A prosthetic arm's shoulder drive needs a body to hold its motor and its holding clutch. Heights run back from the front face, z = 0. Angles run from one of the six bolts, anticlockwise seen from behind.

- Front: the gear's fixed ring, 62 mm across, with a 49.97 mm pilot 1 mm high. Six M3 bolts on a 56 mm circle clamp gear, this part and a mount ring of 50 mm bore that slides on from behind.
- Clutch seat: bronze, 26.94 mm outside, z = 1.2 to 8.
- A 4 mm shoe presses the clutch from the side at z = 4.3, 140° round; its spring is set and released from outside.
- Motor bearing: 13 x 5 mm, z = 9 to 14.
- Stator: 44.94 mm across, z = 14 to 26; its 42 mm windings stand out 3 mm at each end.
- Lid: 45.97 mm across, z = 29.5 to 35.5, three M2 screws from the side at z = 32.5, 0°, 120° and 240° round.
- Leads leave sideways at z = 27.7, 300° round, with plugs already fitted.
- Torque 27 Nm, 37 at peak.
- Five a year.

Clutch, bearing and stator must share one axis, so this is a single turned piece. 6061-T6 also carries the motor's heat outward.

The front flange is 62 mm across and 7.5 mm thick. At the peak of 37 Nm each bolt's share is 37 / (6 x 0.028) = 220 N, which the clamped faces carry by friction: a bolt drawn up to 2 kN holds 0.15 x 2000 = 300 N. Behind it the body drops to 49.9 mm so that the mount slides on. That leaves walls of 2.45 mm round the stator and 1.95 mm round the lid.

The stator stops on a ledge 1 mm wide. Inside the ledge a milled ring, 3.5 mm deep, makes room for the front windings and leaves a 2.5 mm wall round the bearing.

The shoe gets a radial hole with an M5 thread 7 mm deep. The 4.2 mm core hole runs on into the clutch bore and guides shoe and spring. A closed hole would not let the plugs through, so the 6 mm lead hole opens to the rear edge by a 3.6 mm slot, and the leads drop in from behind.

The model, in CadQuery:

```python
"""Shoulder motor housing.

z runs back from the gear's side; the front face lies at z = 25.5 here, not at 0.
Heights behind the stator's ledge are listed for a stack 4 mm shorter, and SHOULDER_EXTRA is added to them.
"""

import cadquery as cq

PLAY = 0.1
EDGE = 0.3
PITCH = {2: 0.4, 2.5: 0.45, 3: 0.5, 4: 0.7, 5: 0.8, 8: 1.25, 16: 1.5}
CLEAR = {2: 2.4, 2.5: 2.9, 3: 3.4, 4: 4.5}
SUNK_HEAD = 2.24  # ISO 10642 head, in diameters
DRIVE_D = 62
MOTOR_CASE_D = 50
TIE_CIRCLE = 56
NECK_Z = 60
ROTOR_Z = 39.5
STEP_Z = 33
CAP_SCREW_Z = 54
NECK_END = 67
CAP_SCREW_SINK = 0.25  # the heads lie under the face that the mount slides over
LEAD_AT, LEAD_Z, LEAD_D, LEAD_SLOT = 300, 49.2, 6, 3.6  # the leads drop into their hole through the slot, plugs and all
CLUTCH_D, CLUTCH_END, CLUTCH_SEAT_D, CLUTCH_WALL_Z = 24, 33.5, 27, 27
BRAKE_AT = 140
BRAKE_Z = 29.8
RELEASE_SCREW = 5
WINDING_ROOM = (18, 43, 36)  # from and to diameter, floor
MOTOR_HOUSING = ([(DRIVE_D, 25.5, STEP_Z), (MOTOR_CASE_D - PLAY, STEP_Z, 57)],
                 [(50, 25.5, CLUTCH_WALL_Z), (CLUTCH_SEAT_D, CLUTCH_WALL_Z, CLUTCH_END), (11, CLUTCH_END, 34.5), (13, 34.5, ROTOR_Z), (45, ROTOR_Z, 51), (46, 51, 57)])
SHOULDER_EXTRA = 4


def spun(points):
    return cq.Workplane("XZ").polyline(points).close().revolve(360, (0, 0, 0), (0, 1, 0))


def contour(steps, side, edge=EDGE):
    """(r, z) along turned steps, every outside corner chamfered; side is 1 on a shaft, -1 in a bore."""
    points = []
    for k, (d, z0, z1) in enumerate(steps):
        drops = [side * (d - steps[j][0]) / 2 if 0 <= j < len(steps) else 1 for j in (k - 1, k + 1)]
        first, last = (edge if drop > edge else 0 for drop in drops)
        points += [(d / 2 - side * first, z0), (d / 2, z0 + first), (d / 2, z1 - last), (d / 2 - side * last, z1)]
    return list(dict.fromkeys(points))


def turned(steps, side):
    return spun([(0, steps[0][1]), *contour(steps, side), (0, steps[-1][2])])


def slot_floor(z):
    """Where a lead's slot runs into its hole at height z."""
    return z + 0.35 * LEAD_D


def radial_drill(d, depth, case_d, z, angle):
    """A drill that goes in from the case's outside towards the axis."""
    return (
        cq.Workplane("YZ", origin=(case_d / 2 - depth, 0, z))
        .circle(d / 2)
        .extrude(depth + PLAY)
        .rotate((0, 0, 0), (0, 0, 1), angle)
    )


CAP_SCREW_AT = (0, 120, 240)


def lengthened(piece, extra):
    """The turned steps round a motor whose stack is so much longer."""
    return [[(d, *(z + extra * (ROTOR_Z < z < NECK_END) for z in span)) for d, *span in steps] for steps in piece]


extra = SHOULDER_EXTRA

outside, inside = lengthened(MOTOR_HOUSING, extra)
housing = turned(outside, 1).cut(turned(inside, -1))

# room for the windings
winding_room = (
    cq.Workplane("XY", origin=(0, 0, WINDING_ROOM[2]))
    .circle(WINDING_ROOM[1] / 2)
    .circle(WINDING_ROOM[0] / 2)
    .extrude(ROTOR_Z - WINDING_ROOM[2])
)
housing = housing.cut(winding_room)

# slot for the leads
slot_z = slot_floor(LEAD_Z + extra)
lead_slot = (
    cq.Workplane("XY")
    .box(DRIVE_D / 2 - 10, LEAD_SLOT, NECK_Z + extra - slot_z, centered=(False, True, False))
    .translate((10, 0, slot_z))
    .rotate((0, 0, 0), (0, 0, 1), LEAD_AT)
)
housing = housing.cut(lead_slot)

# tie screws
ties = (
    cq.Workplane("XY", origin=(0, 0, STEP_Z))
    .polarArray(TIE_CIRCLE / 2, 0, 360, 6)
    .circle(CLEAR[3] / 2)
    .extrude(-7.5)
)
housing = housing.cut(ties)

# countersunk cap screws
r = CLEAR[2] / 2
sink = SUNK_HEAD * 2 + 2 * CAP_SCREW_SINK
cap_screw = (
    spun([(0, PLAY), (sink / 2 + PLAY, PLAY), (r, r - sink / 2), (r, -2.5), (0, -2.5)])
    .rotate((0, 0, 0), (0, 1, 0), 90)
    .translate((MOTOR_CASE_D / 2, 0, CAP_SCREW_Z + extra))
)
for angle in CAP_SCREW_AT:
    housing = housing.cut(cap_screw.rotate((0, 0, 0), (0, 0, 1), angle))

# hole for the leads
housing = housing.cut(radial_drill(LEAD_D, 3, MOTOR_CASE_D, LEAD_Z + extra, LEAD_AT))

# release screw's thread; its core hole guides spring and shoe
core_d = RELEASE_SCREW - PITCH[RELEASE_SCREW]
housing = housing.cut(radial_drill(RELEASE_SCREW, 7, DRIVE_D, BRAKE_Z, BRAKE_AT))
housing = housing.cut(radial_drill(core_d, (DRIVE_D - CLUTCH_D) / 2, DRIVE_D, BRAKE_Z, BRAKE_AT))

result = housing
```
